Inside a cabinet, a control panel of about 12 kg hangs on two uprights. Design the upright; 20 are needed a year.

- It stands on a 1.5 mm floor sheet and reaches the underside of a 40 mm steel bearer, 822.5 mm above that sheet.
- The panel is fixed to its front by two M5 screws on the upright's centre line, 269.5 and 725.5 mm above the floor sheet.
- The screws are fitted from the front only, and the panel must come off again for service.
- Each upright carries half the panel's weight, about 60 N.
- Floor and bearer are painted steel; the machine stands indoors.

At 60 N, strength hardly matters; the fixing of the screws sets the section. I use 20 mm square S235 tube with a 2 mm wall, sawn to 822.5 mm so that it fills the height between floor and bearer and can be welded at both ends.

The panel is removable and the back of the wall cannot be reached, so each M5 screw gets a rivet nut, which needs a 7 mm hole. The tube's 3 mm corners leave a flat 14 mm wide, enough for the nut's 10 mm head. Both holes go through the front wall only, 269.5 and 725.5 mm from the lower end. They are the only machining, and both uprights are the same.

The model, in CadQuery:

```python
"""Strut."""

import cadquery as cq

RIVET_NUT = {3: (5, 8, 0.8, 3.7, 3.2, 6.9), 5: (7, 10, 1, 5.6, 3.5, 9)}  # hole, head, its thickness, neck, and where the thread starts and ends once set
TABLE, TABLE_T = 1000, 15
TUBE, TUBE_WALL, TUBE_R = 40, 2, 3
CASTER_TALL = 103
PAD_T = 15
FRAME_LOW = CASTER_TALL + PAD_T
STRUT = 20
SHEET = 1.5
FLOOR_Z = FRAME_LOW + TUBE_R
FLOOR_TOP = FLOOR_Z + SHEET
PANEL_Z = 620
PANEL_SCREW_Y = 228


def both(offset, middle=0):
    return (middle - offset, middle + offset)


def tube(side, wall, length):
    """Square tube standing on the XY plane."""
    inside = side - 2 * wall
    bore = cq.Workplane("XY").rect(inside, inside).extrude(length).edges("|Z").fillet(TUBE_R - wall)
    return cq.Workplane("XY").rect(side, side).extrude(length).edges("|Z").fillet(TUBE_R).cut(bore)


STRUT_L = TABLE - TABLE_T - TUBE - FLOOR_TOP

strut = tube(STRUT, TUBE_WALL, STRUT_L)
holes = (
    cq.Workplane("XZ", origin=(0, -STRUT / 2, 0))
    .pushPoints([(0, z) for z in both(PANEL_SCREW_Y, PANEL_Z - FLOOR_TOP)])
    .circle(RIVET_NUT[5][0] / 2)
    .extrude(-TUBE_WALL)
)

result = strut.cut(holes)
```
